If a robot's control fails, its forearm swings on until a metal ear meets a stop on the lower arm. This part cushions that meeting, at both ends of the swing.

- It sits on a flat pad, 71 mm wide, reaching from 143 to 227 mm below the elbow axis.
- From the pad rises an iron rib, 18 mm wide, 49 mm long and 15 mm high, centred 176.5 mm below the axis.
- Two M6 threads lie 217 mm below the axis, 14 mm either side of the centre line.
- The ear's flat flank sweeps from 3 to 17 mm above the pad. At the end of normal travel it stands 36 mm off the centre line, parallel to it, and must not touch yet.
- The elbow's housing passes 17 mm above the pad.
- The drive can push with 3.7 kN; a full-speed hit brings about 90 J.
- Oil mist; 1,200 a year.

The iron rib takes the force sideways, so the cushion only has to surround it. I mould it in NBR of 90 Shore A, which stands oil.

The block is 68 mm wide, 63 mm long and 15 mm high. Its flanks stand 34 mm off the centre line, 2 mm short of the ear at the end of normal travel, and its top is 2 mm under the passing housing. The slot has 0.3 mm of room round the rib, which leaves about 25 mm of rubber on each side.

The ear covers about 55 x 12 mm of a flank, so the drive's 3.7 kN presses with 5.6 MPa. A 90 J hit is much harder: over 10 mm of squeeze it means 9 kN on average. That must be tested.

A tab 4 mm thick with two 6.6 mm holes holds the part down. It lies beyond the block, out of the ear's way.

The model, in CadQuery:

```python
"""Elbow damper.

X runs across the lower arm from its centre line, and Z up along it; the elbow axis is at Z = 700. The pad is at Y = -95, and the block rises from it toward +Y.
"""

import cadquery as cq

DRAFT = 1.5
CARRIER_3 = -98
DAMPER_PAD, DAMPER_HIGH, DAMPER_FOOT, DAMPER_SCREWS = CARRIER_3 + 3, 15, 4, [(-14, 483), (14, 483)]
DAMPER_BLOCK, DAMPER_TAB, DAMPER_RIB = (-34, 34, 492, 555, 4), (-22, 22, 475, 497, 6), (-9, 9, 499, 548, 4)


def prism(rectangle, height, draft, gap=0):
    """A rounded rectangle (u0, u1, v0, v1, r), grown by gap, rising from the pad and narrowing by draft."""
    u0, u1, v0, v1, r = rectangle
    outline = cq.Sketch().rect(v1 - v0 + 2 * gap, u1 - u0 + 2 * gap).vertices().fillet(r + gap)
    return (
        cq.Workplane("ZX", origin=((u0 + u1) / 2, DAMPER_PAD, (v0 + v1) / 2))
        .placeSketch(outline)
        .extrude(height, taper=draft)
    )


def elbow_damper_skin():
    block = prism(DAMPER_BLOCK, DAMPER_HIGH, DRAFT).faces(">Y").edges().fillet(1)
    return block.union(prism(DAMPER_TAB, DAMPER_FOOT, 3))


def elbow_damper_room():
    screws = (
        cq.Workplane("ZX", origin=(0, DAMPER_PAD, 0))
        .pushPoints([(z, x) for x, z in DAMPER_SCREWS])
        .circle(3.3)
        .extrude(DAMPER_FOOT, taper=2)
    )
    return prism(DAMPER_RIB, DAMPER_HIGH, 2, gap=0.3).union(screws)


result = elbow_damper_skin().cut(elbow_damper_room())
```
